Door and rear wall of a vacuum chamber are each a flat wall stiffened by ribs outside, and each is made in two halves. This is the left half, seen from outside. Sizes count from the joint of the halves and from mid-height.

- It closes a rim 15 thick, whose outside lies 2015 out and 2265 up and down. The rim's corners are cut at 45° by 450 on the inside, and bent to 45 outside radius.
- Box ribs 235 wide over their webs stand on it: upright ones at 0 and 1360, level ones at 0 and ±1595.
- A port tube of 219 passes through it, 1725 out and 1175 down.
- Inside, it carries a shroud post with a foot of 60, 100 out and 400 up. The door's plate also carries a shroud guide and the work table's tow lugs.
- Full atmosphere outside, high vacuum inside, bake at 100 °C. Stress at most 137 MPa.
- Two a year.

The ribs divide this wall into panels, and the largest clear one decides the thickness. Between the webs it measures 1125 x 1360. As a clamped plate of 20 it sees 0.385 x 0.101 x 1125² / 20² = 123 MPa. At 18 it would be 152, over the limit of 137.

It is laser-cut from flat 304L plate, which is welded to the rim and needs no coating toward the vacuum. That side is polished, so that it holds less gas, and only the air side is painted.

The outline follows the outside of the rim, 2015 x 4530 with the same cut corners and a radius of 45, so one seam can run all round the edge.

The port's hole is 219.4, which leaves 0.4 for the tube. It lies in the narrow strip beyond the outer rib, only 522 wide. There the plain plate sees about 0.101 x 522² / (2 x 20²) = 34 MPa, so the hole needs no thicker rim.

CAD program (CadQuery, mm):

```python
"""End plate with port."""

import math
import cadquery as cq

HALF_W = 2000
HALF_H = 2250
CORNER = 450
FLAT_W, FLAT_H = HALF_W - CORNER, HALF_H - CORNER
MITRE = math.tan(math.radians(22.5))
WALL, WALL_R, END_T = 15, 30, 20
FIT = 0.4  # play of slots and holes that are welded up
DOOR_PORT = (-1725, -1175)
K200_TUBE = 219  # ISO-K200

upper = [
    (-(HALF_W + WALL), FLAT_H + WALL * MITRE),
    (-(FLAT_W + WALL * MITRE), HALF_H + WALL),
    (0, HALF_H + WALL),
]

result = (
    cq.Workplane("XY")
    .polyline([(x, -y) for x, y in upper[::-1]] + upper)
    .close()
    .extrude(END_T)
    .edges("|Z")
    .edges("not >X")
    .fillet(WALL_R + WALL)
    .faces(">Z")
    .workplane(origin=(0, 0, END_T))
    .pushPoints([DOOR_PORT])
    .hole(K200_TUBE + FIT)
)
```
